At each of three pivots in a wafer robot's arm, a pair of angular contact bearings sits on a hollow post with an M15 × 1 thread above the upper bearing. Something must hold the two inner rings together with their preload, 600 times a year. The upper inner ring is 15 mm in bore and 18.2 mm across; the outer ring, which turns, begins at 18.5 mm. A pulley's seat starts 4.3 mm above the bearing, and the link above surrounds the post with a 25 mm hole. The pivot carries a moment of up to 7 N m, and it must be possible to set the preload from above.

A thin ring nut suits the 4.3 mm of height. This one is 4 mm thick and leaves 0.3 mm under the pulley. It is turned and threaded from 303 bar, which needs no coating that could flake near wafers.

The underside has a foot 18 mm across and 0.4 mm high. It presses on the fixed inner ring alone, and the wider nut stays clear of the outer ring that turns beneath it.

Above the foot the nut is 21 mm across. The surrounding 25 mm hole then leaves 2 mm all round, too little for a spanner on flats. So a slot 3 mm wide and 1.5 mm deep crosses the top face, and a tubular key turns the nut from above. Under the slot 2.5 mm of nut remain.

Nothing in the nut's shape locks it, and friction alone can't be trusted to keep the preload while the arm swings to and fro. So medium thread locker, with its activator, goes on the post's clean thread before the nut is tightened: one drop, so that none runs into the bearing. The key can still undo the nut.

CAD program (build123d, mm):

```python
"""Post nut."""

import math
from build123d import *

EDGE = 0.3  # lead-in on turned edges
PIVOT_BEARING = (15, 24, 5, 18.2)
POST_FOOT = 18
POST_THREAD = PIVOT_BEARING[0]
POST_NUT_D = 21
POST_NUT_T = 4
POST_NUT_SLOT = (3, 1.5)
LOW = (Align.CENTER, Align.CENTER, Align.MIN)


def contour(z0, outside, inside=(), edge=EDGE, square=()):
    """Half section (r, z) of a turned piece from steps (diameter, up to z), anticlockwise, with a lead-in on each free edge that has room for it; the nut's low foot has none outside."""
    steps = lambda rows: [(d / 2, z) for (d, top), low in zip(rows, [z0] + [t for _, t in rows]) for z in (low, top)]
    corners = steps(outside) + steps(inside or [(0, outside[-1][1])])[::-1]
    points = []
    for a, b, c in zip(corners[-1:] + corners, corners, corners[1:] + corners[:1]):
        free = (b[0] - a[0]) * (c[1] - b[1]) - (b[1] - a[1]) * (c[0] - b[0]) > 0 and b[0] > 0 and b not in square
        if free and min(math.dist(a, b), math.dist(b, c)) > 1.5 * edge:
            points += [tuple(v + (w - v) * edge / math.dist(b, end) for v, w in zip(b, end)) for end in (a, c)]
        else:
            points.append(b)
    return points


def section(points):
    with BuildSketch(Plane.XZ) as half:
        Polygon(*points, align=None)
    return half.sketch


NUT_PROFILE = contour(0, [(POST_FOOT, 0.4), (POST_NUT_D, POST_NUT_T)], [(POST_THREAD, POST_NUT_T)])

with BuildPart() as nut:  # M15 x 1; preloads the pair of bearings; fitted with medium thread locker
    revolve(section(NUT_PROFILE), axis=Axis.Z)
    with Locations((0, 0, POST_NUT_T - POST_NUT_SLOT[1])):
        Box(POST_NUT_SLOT[0], POST_NUT_D + 2, POST_NUT_T, align=LOW, mode=Mode.SUBTRACT)

result = nut.part
```
